The fork holds a free-running wheel under a pool cleaner, and the owner sets its heading by hand, up to 20° each way in 2.5° steps, with a twist of about 0.25 N m. Measured from the pool floor on the steering axis, the wheel is 40 mm across with an 18 mm hub on a 5 mm axle at 21.5 mm; the round well above has a wall radius of 27.5 mm at 19 mm height with 1° of draft, V grooves 0.55 mm deep every 2.5° up to 32 mm, a roof at 47.1 mm with an arc slot 3.3 mm wide and 1.5 mm deep at 18.5 mm radius, and a 10.3 mm socket up to 57.3 mm. It may carry 95 N when the machine is set down end first while still full of water, works in sandy chlorinated water, and is needed 60,000 times a year.

The setting needs a spring, and a moulded one saves a part. PC-ABS is tough enough for spring fingers and stiff enough for the fork.

A 49 mm disc under the roof passes the 95 N straight into it. A 10 mm stem turns in the socket and has a groove above it for a retaining clip. Two cheeks, 18.8 mm apart, hold the axle.

Two opposed fingers, 7 mm wide and 2 mm thick, hang from the disc, and their teeth lie about 0.45 mm deep in the grooves. At rest they are almost relaxed, so they don't creep. To pass a crest each bends about 0.5 mm over some 17 mm, which takes about 3.3 N and strains it by 0.5 per cent. On the steep flanks, with friction, two such fingers at 27 mm radius resist with roughly 0.25 N m. Being opposed, they don't push the stem sideways.

A 3.2 mm peg on the disc runs in the arc slot and stops the fork at 20°.

CAD program (build123d, mm):

```python
"""Steering fork. A steering fork. Its two opposed fingers lie 0.45 deep in the grooves of the well, almost relaxed, so that they don't creep;
at 3.3 N each on the crests, a twist of about 0.25 N m at the wheel clicks it on."""

import math
from build123d import *

DRAFT = 1.0
FLOOR_Z = 20
END_WHEEL = (40, 14)
AXLE_D = 5
CHEEK_IN = 9.4
CHEEK_OUT = 12.5
ROCK = 1.5  # the end wheels hang this far over the floor
FORK_Z, CROWN_T, CROWN_R, STEM_D, STEM_TOP, FORK_WELL_R = 47, 3, 24.5, 10, 57.5, 27.5
PEG_R, PEG_D = 18.5, 3.2  # the fork's stop pin
FINGER_W = 7
FINGER_T = 2
FINGER_Z = 24
CLICK_DEEP = 0.55
PAWL_H = 3
PRELOAD = 0.06
END_Z = END_WHEEL[0] / 2 + ROCK
TURNS = [Rot(Z=0), Rot(Z=180)]


def tan(degrees):
    return math.tan(math.radians(degrees))


def level(z):
    return Plane.XY.offset(z)


def both(half):
    """A whole outline from its right half, which is listed from the bottom up."""
    return [*half, *((-u, v, r) for u, v, r in reversed(half))]


def outline(corners, grow=0.0):
    """A polygon of corners (u, v, radius), listed anticlockwise and grown all round."""
    spots, ends = [Vector(u, v) for u, v, _ in corners], []
    for k, (spot, (_, _, radius)) in enumerate(zip(spots, corners)):
        come, go = (spot - spots[k - 1]).normalized(), (spots[(k + 1) % len(spots)] - spot).normalized()
        turn = math.atan2(come.cross(go).Z, come.dot(go))
        out = (come + go).normalized().cross(Vector(0, 0, 1))
        spot += out * (grow / math.cos(turn / 2))
        radius = radius and max(radius + math.copysign(1, turn) * grow, 0.3)
        back = radius * abs(math.tan(turn / 2))
        ends.append((spot - come * back, spot - out * math.copysign(radius, turn) * (1 / math.cos(turn / 2) - 1), spot + go * back))
    edges = []
    for (start, crown, end), after in zip(ends, ends[1:] + ends[:1]):
        edges += [Edge.make_three_point_arc(start, crown, end)] if (end - start).length > 1e-6 else []
        edges.append(Edge.make_line(end, after[0]))
    return Face(Wire(edges))


def oblong(half_u, half_v, radius, u=0.0, v=0.0):
    return [(u + i * half_u, v + j * half_v, radius) for i, j in ((1, -1), (1, 1), (-1, 1), (-1, -1))]


def ruled(*faces):
    return Solid.make_loft([face.outer_wire() for face in faces], ruled=True)


def drafted(plane, corners, height, draft=DRAFT, grow=0.0):
    """A prism on a plane that narrows by its draft as it leaves the plane."""
    return ruled(plane * outline(corners, grow), plane.offset(height) * outline(corners, grow - abs(height) * tan(draft)))


def post(plane, u, v, d, height, draft=DRAFT):
    """A round boss or core pin of diameter d at the plane."""
    base = Plane(plane.from_local_coords((u, v, 0)), z_dir=plane.z_dir * math.copysign(1, height))
    if not draft:
        return Solid.make_cylinder(d / 2, abs(height), base)
    return Solid.make_cone(d / 2, d / 2 - abs(height) * tan(draft), abs(height), base)


def sides(shape):
    """A feature and its mirror image on the other side."""
    return [shape, shape.mirror(Plane.YZ)]


def well_radius(z):
    return FORK_WELL_R - (z - FLOOR_Z + 1) * tan(DRAFT)


def cheek(root, z, half, end):
    """One side of a clevis: it starts at height root, and is rounded about the axle at z."""
    way = math.copysign(1, z - root)
    corners = both([(half, root, 0), (end, z + way * end, end - 0.3)] if way > 0 else [(end, z - end, end - 0.3), (half, root, 0)])
    width = oblong((CHEEK_OUT - CHEEK_IN) / 2, 30, 0, (CHEEK_IN + CHEEK_OUT) / 2)
    return drafted(Plane.YZ.offset(5), corners, 10, 0) & drafted(level(root), width, way * 40, 0.5, grow=abs(z - root) * tan(0.5))


def fork_finger():
    """The spring finger on the fork's +y side. It hangs from the crown, and its tooth lies in a groove of the well."""
    under, face, wall = FORK_Z - CROWN_T, CROWN_R + 1, well_radius(FINGER_Z) - 0.9
    side = [(wall - FINGER_T, FINGER_Z, 0), (wall, FINGER_Z, 0), (face, under + 1, 0), (face - FINGER_T - 1.2, under + 1, 0),
            (face - FINGER_T - 1.2, under, 0), (face - FINGER_T + 0.1, under - 1.2, 0)]
    arm = drafted(Plane.YZ.offset(-FINGER_W), side, 2 * FINGER_W, 0) & drafted(level(FINGER_Z), oblong(FINGER_W / 2, 30, 0), 25, 0.5)
    tip = well_radius(FINGER_Z) + CLICK_DEEP + PRELOAD - 0.1
    tooth = lambda z, back: level(z) * outline(both([(2, tip - 1.8 - back, 0), (0.1, tip - back, 0)]))
    ramp = [(wall - 1, FINGER_Z, 0), (tip + 1, FINGER_Z, 0), (tip + 1, FINGER_Z + PAWL_H - 2, 0), (wall - 1, FINGER_Z + PAWL_H + 4, 0)]
    pawl = ruled(tooth(FINGER_Z, 0), tooth(FINGER_Z + 10, 10 * tan(DRAFT))) & drafted(Plane.YZ.offset(-3), ramp, 6, 0)
    return arm.fuse(pawl)


under = FORK_Z - CROWN_T
with BuildPart() as fork:
    add(post(level(under), 0, 0, 2 * CROWN_R, CROWN_T))
    add([turn * fork_finger() for turn in TURNS])
    add(post(level(FORK_Z), -PEG_R, 0, PEG_D, 1.4, 2))
    add(sides(cheek(under + 1, END_Z, 13, 8)))
    with BuildSketch(Plane.XZ):
        s, top = STEM_D / 2, STEM_TOP
        Polygon((0, FORK_Z), (s, FORK_Z), (s - 0.1, top), (3.5, top), (3.5, top + 1),
                (s - 0.3, top + 1), (s - 0.35, top + 2.4), (s - 1, top + 3.2), (0, top + 3.2), align=None)
    revolve(axis=Axis.Z)
    add([post(level(under), 0, 0, 4.4, top + 1 - under), post(Plane.YZ.offset(-20), 0, END_Z, AXLE_D + 0.1, 40, 0)], mode=Mode.SUBTRACT)

result = fork.part
```
